Each of the two columns of a 60 kg lift is a 170 mm wide module that needs an upright support behind it, standing on a round foot plate; 200 supports are needed a year, for dry rooms. Measured up from the foot plate and across from the centreline, the module's back has M8 threads at ±70 mm at heights of 97, 247, 447, 647 and 847 mm, 9 mm clearance holes for screws from the front 14 mm above each of them, and dowel holes on the centreline at 111 and 861 mm, while the foot plate has M8 clearance holes at 0 and ±65 mm and, under one column only, 6 mm dowels at ±45 mm, all 7.5 mm behind the module's back. Two 15 mm thick ribs stand against the support's rear at ±30 mm, with M6 threads at heights of 50 to 850 mm every 200 mm, and an operator's push puts 124 N m on the foot in any level direction.

The support has to hold the module flat and pass 124 N m into the foot. I saw it from 6061-T6 flat bar, 170 x 15 x 950 mm, and square it on the router, because the outline is a plain rectangle.

The height takes in the module's row at 847 mm. The 15 mm thickness leaves 3.5 mm on each side of the M8 threads in the lower edge. Across its width the plate is strong: even through the lowest row of counterbores, 124 N m gives under 3 MPa. Against bending the other way it relies on the ribs.

The rib screws enter from the front, with their heads sunk 7 mm, so the module still lies flat. The module's own screws enter from the rear in counterbores 9 mm deep, clear of the ribs. A second M8 thread, 14 mm above each of these, lets a module be fixed from the front instead. Dowel holes are made in a jig.

The model, in CadQuery:

```python
"""Back plate. The solid stands on z = 0, the foot plate's top; the joints' heights below count from the foot plate's underside, FLANGE_T lower."""

import cadquery as cq

SIDES = (-1, 1)
CLEARANCE = {6: 6.6, 8: 9}
COUNTERBORE = {6: 11, 8: 14}
DOWEL_FIT = 0.02  # reamed this much under to hold a dowel, and over to slip onto it
JIG_PLAY = 0.3  # in the second hole of a pair of dowels that a drill jig places
FLANGE_T = 15
PLATE_T, BACK_H = 15, 950
RIB_X = 30
RIB_SCREW_ZS = range(65, BACK_H, 200)
FOOT_SCREW_X, FOOT_DOWEL_X = 65, 45
WIDTH = 170
MOUNT_X, MOUNT_STEP, MOUNT_LOWEST, MOUNT_FIRST, MOUNT_PITCH, MOUNT_COUNT = 70, 14, 112, 262, 200, 7
MOUNT_ZS = [MOUNT_LOWEST, *(MOUNT_FIRST + MOUNT_PITCH * k for k in range(MOUNT_COUNT))]
BACK_ZS = [z for z in MOUNT_ZS if z < BACK_H]
MOUNT_SINK, RIB_SINK = 9, 7
FOOT_TAP_DEPTH, FOOT_DOWEL_DEPTH = 16, 13


def pairs(x, zs):
    return [(side * x, z - FLANGE_T) for z in zs for side in SIDES]


front = cq.Workplane("XZ", origin=(0, -PLATE_T, 0))
back = cq.Workplane("ZX")  # local x is the height
foot = cq.Workplane("XY", origin=(0, -PLATE_T / 2, 0))

plate = foot.box(WIDTH, PLATE_T, BACK_H, centered=(True, True, False))

# Mounting screws, front fixings and mounting dowels
plate = (
    plate.copyWorkplane(front)
    .pushPoints(pairs(MOUNT_X, BACK_ZS))
    .cboreHole(CLEARANCE[8], COUNTERBORE[8], MOUNT_SINK)
    .copyWorkplane(front)
    .pushPoints(pairs(MOUNT_X, [z + MOUNT_STEP for z in BACK_ZS]))
    .hole(8)
    .copyWorkplane(front)
    .pushPoints([(0, z + MOUNT_STEP - FLANGE_T) for z in (BACK_ZS[0], BACK_ZS[-1])])
    .hole(6 - DOWEL_FIT)
)

# Rib screws, with their heads sunk into the mounting face
plate = (
    plate.copyWorkplane(back)
    .pushPoints([(z, x) for x, z in pairs(RIB_X, RIB_SCREW_ZS)])
    .cboreHole(CLEARANCE[6], COUNTERBORE[6], RIB_SINK)
)

# Foot screws and foot dowels, from below
plate = (
    plate.copyWorkplane(foot)
    .pushPoints([(x, 0) for x in (-FOOT_SCREW_X, 0, FOOT_SCREW_X)])
    .circle(8 / 2)
    .cutBlind(FOOT_TAP_DEPTH)
    .copyWorkplane(foot)
    .pushPoints([(-FOOT_DOWEL_X, 0)])
    .circle((6 + DOWEL_FIT) / 2)
    .cutBlind(FOOT_DOWEL_DEPTH)
    .copyWorkplane(foot)
    .pushPoints([(FOOT_DOWEL_X, 0)])
    .circle((6 + JIG_PLAY) / 2)
    .cutBlind(FOOT_DOWEL_DEPTH)
)

result = plate
```
